Design the right-hand end of a rodless air cylinder: it closes the barrel, feeds air and bolts to the machine. x runs outward from the barrel's end, y from the centre plane (ports at −y), z from the mounting face.

- Barrel bore 40 mm at z 36; the piston stops at x −12.
- Barrel threads M5 at y ±16.5, z 9 and 54.5; 4 mm dowel at y 30, z 7.
- Machine screws M10 at x 36, y ±36.
- G 1/4 side ports at x 22.5: z 45 feeds this chamber, z 19 the far one. G 1/4 end ports at y 0, z 36 and y −21, z 27.
- Barrel air lines at z 19: y 27 carries this chamber's air, y −27 the other's.
- M8 x 1 cushion needle at x 8.5, z 32; 12 mm spigot seat on the bore axis.
- A 14.6 mm wide belt runs in at z 54.6 to 59.4 and is clamped.
- A steel plate over the clamp, 60 mm wide, lies at z 59.44 and ends at x 34 beside the belt; M3 screws at x 6 and 29, y ±23 hold it.
- A plastic port cover slides on towards the barrel and snaps over the side bosses; at its open end its walls are 46 mm from the centre plane inside.
- 1,005 N thrust, 640 N weight, 8 bar.
- 2,000 a year.

The galleries cross at several levels, so the head needs a solid block round them and little metal elsewhere. A gravity die casting in A356 gives that, with drafted pockets between the ports. At 2,000 a year it avoids milling each block from solid. Seats, bores and port faces are then milled.

A 39.9 mm boss enters the barrel by 12 mm and is the piston's stop. Its O-ring groove is 34.8 mm in diameter, which squeezes a 3.55 mm cord by 27%. A ring groove 1 mm deep in the boss's face lets air reach a piston that lies against it.

The two end ports are drilled 26 mm deep. One breaks into the upper gallery and the other into the lower, so neither needs a separate cross drilling. The M5 screws seat at x 36, and a 50 mm screw then reaches 14 mm into the barrel.

CAD program (CadQuery, mm):

```python
"""Right head cover."""

import math
import cadquery as cq

BORE = 40
AXIS_Z = 36
HEAD_L = 45
POINT = 0.3  # length of a 118 degree drill point, in diameters
LEAD = 0.3  # lead-in chamfer of small seats
# threads: diameter and tapping drill
M3 = (3, 2.5)
M8_FINE, M10 = (8, 7), (10, 8.5)
G_QUARTER, G_EIGHTH = (13.157, 11.8), (9.728, 8.8)
PLUS_X, MINUS_X, PLUS_Y, MINUS_Y, UP, DOWN = (1, 0, 0), (-1, 0, 0), (0, 1, 0), (0, -1, 0), (0, 0, 1), (0, 0, -1)
PASSAGE_D, PASSAGE_Y, PASSAGE_Z = 7, 27, 19
HEAD_SCREWS = [(y, z) for y in (-16.5, 16.5) for z in (9, 54.5)]
DOWEL_Y = 30
DOWEL_Z = 7
DOWEL_D = 4
DOWEL_OUT = 5
SLIP = 0.03
BAND_TOP = 60.5
BAND_T = 0.15
HEAD_HALF, HEAD_TOP, HEAD_END, HEAD_DRAFT = 45.7, 62.7, 43.8, 1  # under the port cover
PAD_Y, PAD_X, PAD_DRAFT = 46.5, 44.8, 10  # faces of the port bosses
PORT_PAD_D, SMALL_PAD_D, NEEDLE_PAD_D, PAD_NECK = 18.4, 15, 12.6, 7.5
SNAP_RAMP, SNAP_RISE = 0.8, 0.65  # ramps on the side bosses, outside their sealing faces, lift the port cover's walls as it slides on
PORT_X, UPPER_Z, LOWER_Z = 22.5, 45, PASSAGE_Z
END_PORTS = [(0, AXIS_Z), (-21, 27)]
PORT_THREAD, PORT_DEPTH, SMALL_THREAD, SMALL_DEPTH = 11.6, 14, 10.6, 12.5
MOUNT_X, MOUNT_Y, MOUNT_SEAT_D, MOUNT_SEAT_Z = 36, 36, 14, 53.5  # for ISO 4762 M8 from above, or M10 from below
BOSS_D, BOSS_L = 39.9, 12
AIR_WAY_R, AIR_WAY_W, AIR_WAY_DEPTH = 12.25, 9.525, 1  # a 3/8 inch cutter's width
GASKET_X, GASKET_GROOVE_D, GASKET_GROOVE_W = -6.5, 34.8, 4.8  # O-ring 34.5 x 3.55: its thick cord follows the belt where it gives in the slit
PASSAGE_SEAT_D, PASSAGE_SEAT = 12.2, 1.5  # O-ring 8 x 2
SCREW_SEAT_X = 36
END_CORINGS = [(15.5, 27.5, 11, 21, 30), (0, 14, 16, 18, 13)]
INNER_CORINGS = [(0, 8, 20, 7, 14)]
NEAR_CORINGS = [(7.5, 49, 9, 14, 18), (7.5, 13.5, 8, 18, 12)]
FAR_CORINGS = [(16, 19.5, 24, 30, 11), (8, 47.5, 9, 17, 20)]
CHANNEL_HALF, CHANNEL_Z, LAND_HALF, LAND_Z, BED_FROM = 8.6, 54.4, 2.5, 56, -3.2  # the belt's bed
CLAMP_T = 0.91
PLATE_Z = BAND_TOP - BAND_T - CLAMP_T
PLATE_HALF = 30
PLATE_TO = 34
PLATE_PLAY = 0.5
PLATE_SCREWS = [(x, y) for x in (6, 29) for y in (-23, 23)]
NEEDLE_X, NEEDLE_Z = 8.5, 32
NEEDLE_MOUTH_D, NEEDLE_MOUTH, NEEDLE_BORE_D, NEEDLE_BORE = 10, 1.5, 9, 15  # depths from the boss's face
NEEDLE_THREAD, NEEDLE_ROOM, SEAT_D, GLAND_LEAD = 31, 37, 4, 0.25
BLEED_Y, BLEED_D = -12, 2.5
SPIGOT_BORE = 8
SPIGOT_SEAT_D = 12
SPIGOT_SEAT = 11


def bore(at, along, d, depth, kind="drill"):
    """The room that a hole takes."""
    if kind == "lead":
        mouth = d / 2 + depth
        wall = [(mouth, 0), (0, mouth)]
    else:
        tip = depth + POINT * d * (kind == "drill")
        wall = [(d / 2, 0), (d / 2, depth), (0, tip)]
    room = cq.Workplane("XZ").polyline([(0, 0), *wall]).close().revolve(360, (0, 0, 0), (0, 1, 0))
    return room.val().moved(cq.Plane(at, normal=along).location)


def tapped(at, along, thread, length, depth):
    d, drill = thread
    return [bore(at, along, drill, depth), bore(at, along, d, length, "tap")]


def reamed(at, along, d, length, run_out=1):
    """A dowel's hole with its lead-in."""
    return [bore(at, along, round(d - 0.2, 1), length + run_out), bore(at, along, d, length, "ream"), bore(at, along, d, LEAD, "lead")]


def coring(at, inward, width, height, depth):
    """A drafted pocket with a rounded floor."""
    return (
        cq.Workplane(cq.Plane(at, UP, inward))
        .workplane(offset=-2)
        .placeSketch(cq.Sketch().rect(height, width).vertices().fillet(3))
        .extrude(depth + 2, taper=2)
        .faces(cq.selectors.DirectionMinMaxSelector(cq.Vector(*inward)))
        .edges()
        .fillet(1.5)
    )


def head_casting():
    """A head's block, bosses and corings along +x."""
    face = (
        cq.Sketch()
        .polygon([(-HEAD_HALF, -5), (HEAD_HALF, -5), (HEAD_HALF, HEAD_TOP), (-HEAD_HALF, HEAD_TOP), (-HEAD_HALF, -5)])
        .vertices(">Y")
        .fillet(2.5)
    )
    head = cq.Workplane("YZ").placeSketch(face).extrude(HEAD_END, taper=HEAD_DRAFT)

    # Bosses of the two side ports and the needle. A neck joins the needle to the port of its own chamber.
    run, rise = PORT_X - NEEDLE_X, UPPER_Z - NEEDLE_Z
    near_pads = (
        cq.Workplane("XZ", origin=(0, -PAD_Y, 0))
        .pushPoints([(PORT_X, UPPER_Z), (PORT_X, LOWER_Z)])
        .circle(PORT_PAD_D / 2)
        .extrude(-4)
        .pushPoints([((PORT_X + NEEDLE_X) / 2, (UPPER_Z + NEEDLE_Z) / 2)])
        .slot2D(math.hypot(run, rise) + PAD_NECK, PAD_NECK, math.degrees(math.atan2(rise, run)))
        .extrude(-4)
        .pushPoints([(0, NEEDLE_Z)])
        .slot2D(2 * NEEDLE_X + NEEDLE_PAD_D, NEEDLE_PAD_D)
        .extrude(-4)
    )
    far_pad = cq.Workplane("XZ", origin=(PORT_X, PAD_Y, UPPER_Z)).circle(SMALL_PAD_D / 2).extrude(4)
    head = head.union(near_pads).union(far_pad)

    for side, tip in ((-1, PORT_X + PORT_PAD_D / 2), (1, PORT_X + SMALL_PAD_D / 2)):
        ramp = [(0.1, -SNAP_RISE), (0.1, 2 * SNAP_RISE), (0.1 - 3 * SNAP_RAMP, 2 * SNAP_RISE)]
        head = head.cut(cq.Workplane().polyline([(tip + x, side * (PAD_Y + y)) for x, y in ramp]).close().extrude(HEAD_TOP))
    head = head.intersect(cq.Workplane().box(50, 100, 70, centered=(False, True, False)))

    end_pads = (
        cq.Workplane("YZ", origin=(HEAD_END, 0, 0))
        .pushPoints(END_PORTS)
        .circle(PORT_PAD_D / 2)
        .extrude(PAD_X - HEAD_END, taper=PAD_DRAFT)
    )
    head = head.union(end_pads)

    for y, z, *size in END_CORINGS:
        head = head.cut(coring((HEAD_END, y, z), MINUS_X, *size))
    for y, z, *size in INNER_CORINGS:
        head = head.cut(coring((0, y, z), PLUS_X, *size))
    for x, z, *size in NEAR_CORINGS:
        head = head.cut(coring((x, -HEAD_HALF, z), PLUS_Y, *size))
    for x, z, *size in FAR_CORINGS:
        head = head.cut(coring((x, HEAD_HALF, z), MINUS_Y, *size))
    return head


def plate_seat():
    return (
        cq.Workplane(origin=(-1, 0, PLATE_Z))
        .box(PLATE_TO + PLATE_PLAY + 1, 2 * (PLATE_HALF + PLATE_PLAY), 5, centered=(False, True, False))
        .edges("|Z and >X")
        .fillet(5)
    )


def head_body():
    """A head along +x, milled but not drilled."""
    groove = GASKET_X - GASKET_GROOVE_W / 2, GASKET_X + GASKET_GROOVE_W / 2
    boss = [(0, 0), (0, BOSS_D / 2), (groove[1], BOSS_D / 2), (groove[1], GASKET_GROOVE_D / 2), (groove[0], GASKET_GROOVE_D / 2),
            (groove[0], BOSS_D / 2), (1 - BOSS_L, BOSS_D / 2), (-BOSS_L, BOSS_D / 2 - 1), (-BOSS_L, 0)]
    bed = cq.Workplane(origin=(0, 0, LAND_Z)).box(HEAD_L, 2 * CHANNEL_HALF, 10, centered=(False, True, False))  # the belt's bed
    spigot = cq.Workplane(origin=(0, 0, AXIS_Z)).polyline(boss).close().revolve(360, (0, 0, 0), (1, 0, 0))
    air_plane = cq.Workplane("YZ", origin=(-BOSS_L, 0, AXIS_Z))
    air_way = (
        air_plane.circle(AIR_WAY_R + AIR_WAY_W / 2)
        .extrude(AIR_WAY_DEPTH)
        .union(cq.Workplane("YZ", origin=(-BOSS_L, 0, AXIS_Z)).rect(BORE, AIR_WAY_W).extrude(AIR_WAY_DEPTH))
        .cut(cq.Workplane("YZ", origin=(-BOSS_L, 0, AXIS_Z)).circle(AIR_WAY_R - AIR_WAY_W / 2).extrude(AIR_WAY_DEPTH))
    )
    lip_grooves = (
        cq.Workplane(origin=(0, 0, CHANNEL_Z))
        .pushPoints([(HEAD_L, s * (CHANNEL_HALF + LAND_HALF) / 2) for s in (1, -1)])
        .slot2D(2 * (HEAD_L - BED_FROM), CHANNEL_HALF - LAND_HALF)  # grooves for its lips
        .extrude(3)
    )
    return head_casting().cut(plate_seat()).cut(bed).union(spigot).cut(air_way).cut(lip_grooves)


def head_bores():
    """All holes of the right head. The upper port and the far passage feed the right chamber,
    the lower port and the near passage the left one."""
    upper, lower, far = (PORT_X, -PAD_Y, UPPER_Z), (PORT_X, -PAD_Y, LOWER_Z), (PORT_X, PAD_Y, UPPER_Z)
    needle, spigot = (NEEDLE_X, -PAD_Y, NEEDLE_Z), (-BOSS_L, 0, AXIS_Z)
    bores = [
        # side ports
        *tapped(upper, PLUS_Y, G_QUARTER, PORT_THREAD, PORT_DEPTH),
        *tapped(lower, PLUS_Y, G_QUARTER, PORT_THREAD, PORT_DEPTH),
        # far port and upper gallery
        *tapped(far, MINUS_Y, G_EIGHTH, SMALL_THREAD, SMALL_DEPTH),
        bore(far, MINUS_Y, 6, PAD_Y + 2),
        # needle thread, seat, gland and retaining ring seat
        *tapped(needle, PLUS_Y, M8_FINE, NEEDLE_THREAD, NEEDLE_ROOM),
        bore(needle, PLUS_Y, SEAT_D, PAD_Y),
        bore(needle, PLUS_Y, NEEDLE_BORE_D - 0.2, NEEDLE_BORE + 0.6),
        bore(needle, PLUS_Y, NEEDLE_BORE_D, NEEDLE_BORE, "ream"),
        bore((NEEDLE_X, NEEDLE_MOUTH - PAD_Y, NEEDLE_Z), PLUS_Y, NEEDLE_BORE_D, GLAND_LEAD, "lead"),
        bore(needle, PLUS_Y, NEEDLE_MOUTH_D, NEEDLE_MOUTH, "flat"),
        # spigot seat and centre gallery
        bore(spigot, PLUS_X, SPIGOT_SEAT_D - 0.2, SPIGOT_SEAT + 1.5),
        bore(spigot, PLUS_X, SPIGOT_SEAT_D, SPIGOT_SEAT + 0.5, "ream"),
        bore(spigot, PLUS_X, SPIGOT_SEAT_D, LEAD, "lead"),
        bore(spigot, PLUS_X, SPIGOT_BORE, BOSS_L + PAD_X - PORT_DEPTH),
        # cushion bleed
        bore((AIR_WAY_DEPTH - BOSS_L, BLEED_Y, NEEDLE_Z), PLUS_X, BLEED_D, BOSS_L - AIR_WAY_DEPTH + NEEDLE_X),
        # dowel
        *reamed((0, DOWEL_Y, DOWEL_Z), PLUS_X, DOWEL_D + SLIP, DOWEL_OUT + 1),
    ]
    # passages and their O-ring seats
    for y in (-PASSAGE_Y, PASSAGE_Y):
        bores += [bore((0, y, PASSAGE_Z), PLUS_X, PASSAGE_D + 0.5, PORT_X),
                  bore((0, y, PASSAGE_Z), PLUS_X, PASSAGE_SEAT_D, PASSAGE_SEAT, "flat")]
    # bottom ports, their O-ring seats and risers
    for y, rise in ((-PASSAGE_Y, LOWER_Z), (PASSAGE_Y, UPPER_Z)):
        bores += [*tapped((PORT_X, y, 0), UP, G_EIGHTH, SMALL_THREAD, SMALL_DEPTH),
                  bore((PORT_X, y, 0), UP, 13.5, 1.1, "flat"), bore((PORT_X, y, 0), UP, 6.5, rise + 0.5)]
    # mounting holes
    for y in (-MOUNT_Y, MOUNT_Y):
        bores += [*tapped((MOUNT_X, y, 0), UP, M10, 15, HEAD_TOP),
                  bore((MOUNT_X, y, HEAD_TOP), DOWN, MOUNT_SEAT_D, HEAD_TOP - MOUNT_SEAT_Z, "flat")]
    # head screws
    for y, z in HEAD_SCREWS:
        bores += [bore((HEAD_END, y, z), MINUS_X, 5.5, HEAD_END + 0.3),
                  bore((HEAD_END, y, z), MINUS_X, 10, HEAD_END - SCREW_SEAT_X, "flat")]
    # plate screws
    for x, y in PLATE_SCREWS:
        bores += tapped((x, y, PLATE_Z), DOWN, M3, 6, 7)
    # the deep end ports break into both galleries
    for y, z in END_PORTS:
        bores += tapped((PAD_X, y, z), MINUS_X, G_QUARTER, PORT_THREAD, 26)
    bores += [bore(upper, PLUS_Y, 9, PAD_Y + 5), bore(lower, PLUS_Y, 9, PAD_Y - 16)]
    return bores


head = head_body()
for room in head_bores():
    head = head.cut(room)

result = head
```
